Pupils fly a 62 g quadcopter into walls. It needs a removable guard round its four propellers. Origin at the frame's centre, on the top plate's upper face, mm.

- Propellers: 45.5 across, at (±30, ±30), blades at z = 9.6, hubs up to 12.
- The whole guard stays within 130 x 130 and below z = 19.
- A circuit board with an aerial up to z = 9.6 fills the middle, 25 x 27. Cover it, but let radio through and its lamps show.
- Mid-side, the plates' bars have inner faces 28 from the centre, with lugs 8.7 apart.
- On the lowest bar of each side a tooth, 4 wide and 1.2 deep, faces inward from z = -8 to -6.6, square below.
- It goes on and off by hand.
- After a wall at 0.5 m/s, no blade may touch it.
- Every gram costs flight time. 300 a year.

Weight and stiffness pull against each other here. I use thin rings, 50 inside, 56 outside and 2 thick, which leave 2.25 mm at the blade tips, and tie them with bridges and a 1 mm cover. The cover is 26 mm square, has two slots for the lamps, and leaves 0.5 mm of the board bare at front and rear. On the outer side a skirt runs down to z = 8.4, past the blades.

A bump at 0.5 m/s carries 8 mJ. With a side stiffness that I estimate at 5 N/mm, a ring moves 1.8 mm, and the play at the lugs adds 0.15. It should just clear the blade, which has to be tested. A fast hit will not.

Four legs, 8.4 wide and 2 thick, fit between the lugs. Shoulders land on the top plate, and a pocket in each leg snaps over the tooth with 1.1 mm of overlap. The tips reach below the bars, where a finger presses them inward to let go. Ribs and curved braces under the rings stiffen the legs' roots.

It prints in PLA with the top face on the bed, so skirts and legs rise without support.

The part in build123d (millimetres):

```python
"""Guard. Its upper face is z = 0 here, 13.4 above the top plate's upper face."""

import math
from build123d import *

PITCH = 60
HALF = PITCH / 2
TOP_T, MIDDLE_T, BOTTOM_T, PLATE_GAP = 1.2, 1.4, 1.4, 4
BAR_W = 4
RIM_IN = PITCH - BAR_W
LEAD_IN = 0.3  # added to the leg's pocket on each side of the tooth, and to its height
CATCH_W, CATCH_L, CATCH_PLAY = 4, 1.2, 0.1  # a square tooth on each bar of the bottom plate, in a pocket of the leg
FOOT_H = 12.6
BOTTOM_Z = FOOT_H
MIDDLE_Z = BOTTOM_Z + BOTTOM_T + PLATE_GAP
TOP_Z = MIDDLE_Z + MIDDLE_T
DECK_Z = TOP_Z + TOP_T
HEIGHT = 34
RING_OD, RING_ID, RING_T = 56, 50, 2
SKIRT_H, SKIRT_START, SKIRT_FULL, SKIRT_R = 5, 11, 18, 8
SKIRT_EDGE = 2
BRIDGE_AT, BRIDGE_W, BRIDGE_R, BRIDGE_SPAN, BRIDGE_BLEND = 46.8, 2, 26, 22, 6
COVER_W = 26
COVER_T = 1
LAMP_SLOT_W, LAMP_SLOT_Y = 1.1, -6.8
LAMP_SLOTS = [(5.4, 11.2, 110), (-2.4, 3, 70)]
LEG_W, LEG_T, LEG_PLAY = 8.4, 2, 0.1
RIB_W, RIB_DEPTH = 1.6, 2.4  # stiffen each leg, under the rings
BRACE_W, BRACE_H, BRACE_IN, BRACE_ARC = 1.2, 1.6, 26, 110  # under each ring from leg to leg: holds the legs' roots square
LEG_SLOT_W, LEG_SLOT_TOP, LEG_SLOT_L = 4, 3, 14
SHOULDER, LEG_LAND, LEG_RAMP, LEG_TIP_W = 1.3, 0.4, 2.7, 4.4  # the shoulder lands on the top plate; the tip's ramp leans 26 degrees
UP = (Align.CENTER, Align.CENTER, Align.MIN)

face = RIM_IN / 2 - LEG_PLAY
deck, under = DECK_Z - HEIGHT, BOTTOM_Z - HEIGHT
ledge = under - CATCH_PLAY
tip = ledge - LEG_LAND - LEG_RAMP
with BuildPart() as skirt:  # the deeper wall on the outer side of a ring
    with BuildSketch(Plane.XZ):
        Polygon((RING_ID / 2, -RING_T), (RING_ID / 2, -SKIRT_H), (RING_ID / 2 + SKIRT_EDGE, -SKIRT_H), (RING_OD / 2, -RING_T), align=None)
    revolve(axis=Axis.Z)
    with BuildSketch(Plane.XZ) as ramp:
        Polygon((SKIRT_START, -RING_T), (SKIRT_FULL, -SKIRT_H), (RING_OD, -SKIRT_H), (RING_OD, -RING_T), align=None)
        fillet(ramp.vertices().group_by(Axis.Y)[0].sort_by(Axis.X)[0], SKIRT_R)
    extrude(amount=RING_OD, both=True, mode=Mode.INTERSECT)
with BuildPart() as brace:
    with BuildSketch(Plane.XZ.rotated((0, 0, 180 - BRACE_ARC / 2))):
        with Locations((BRACE_IN, -RING_T)):
            Rectangle(BRACE_W, BRACE_H, align=(Align.MIN, Align.MAX))
    revolve(axis=Axis.Z, revolution_arc=BRACE_ARC)
with BuildPart() as leg:  # the shoulder lands on the top plate; the pocket snaps over the bottom plate's catch, and lets go when the tip is pressed inward
    with BuildSketch(Plane.XZ):
        Polygon((face - LEG_T, 0), (face - LEG_T, tip), (face - CATCH_L - CATCH_PLAY, tip), (face, tip + LEG_RAMP), (face, deck),
                (face + SHOULDER, deck), (face + SHOULDER, deck + SHOULDER / 2), (face, deck + 2 * SHOULDER), (face, 0), align=None)
    extrude(amount=LEG_W / 2, both=True)
    with BuildSketch(Plane.YZ):  # the tip narrows, to find its way between the lugs
        Polygon((0, 0), (0, tip), (LEG_TIP_W / 2, tip), (LEG_W / 2, under), (LEG_W / 2, 0), align=None)
        mirror(about=Plane.YZ)
    extrude(amount=PITCH, mode=Mode.INTERSECT)
    with Locations((face, 0, ledge)):
        Box(2 * (CATCH_L + CATCH_PLAY), CATCH_W + 2 * LEAD_IN, BOTTOM_T + LEAD_IN, align=UP, mode=Mode.SUBTRACT)
    for y in (-LEG_W / 2, LEG_W / 2 - RIB_W):
        with BuildSketch(Plane.XZ.offset(y)):
            Polygon((face - LEG_T, -RING_T), (face - LEG_T - RIB_DEPTH, -RING_T), (face - LEG_T, under), align=None)
        extrude(amount=RIB_W)
    with BuildSketch(Plane.YZ):
        with Locations((0, -LEG_SLOT_TOP - LEG_SLOT_L / 2)):
            SlotOverall(LEG_SLOT_L, LEG_SLOT_W, rotation=90)
    extrude(amount=PITCH, mode=Mode.SUBTRACT)
with BuildSketch() as bridge:
    with Locations((BRIDGE_AT + BRIDGE_R, 0)):
        Circle(BRIDGE_R + BRIDGE_W)
        Circle(BRIDGE_R, mode=Mode.SUBTRACT)
    with Locations((BRIDGE_AT, 0)):
        Rectangle(BRIDGE_SPAN, BRIDGE_SPAN, mode=Mode.INTERSECT)
with BuildPart() as guard:
    with BuildSketch() as rings:
        with GridLocations(PITCH, PITCH, 2, 2):
            Circle(RING_OD / 2)
        with PolarLocations(0, 4):
            add(bridge.sketch)
        fillet([v for v in rings.face().outer_wire().vertices() if min(abs(v.X), abs(v.Y)) < BRIDGE_SPAN / 2 and max(abs(v.X), abs(v.Y)) > BRIDGE_AT], BRIDGE_BLEND)
    extrude(amount=-RING_T)
    with BuildSketch():
        Rectangle(COVER_W, COVER_W)
        for x, length, angle in LAMP_SLOTS:
            with Locations(Location((x, LAMP_SLOT_Y), angle) * Pos(length / 2, 0)):
                SlotCenterToCenter(length, LAMP_SLOT_W, mode=Mode.SUBTRACT)
    extrude(amount=-COVER_T)
    with GridLocations(PITCH, PITCH, 2, 2):
        Hole(RING_ID / 2)
    with PolarLocations(HALF * math.sqrt(2), 4, 45):
        add([skirt.part, brace.part])
    with PolarLocations(0, 4):
        add(leg.part)

result = guard.part
```
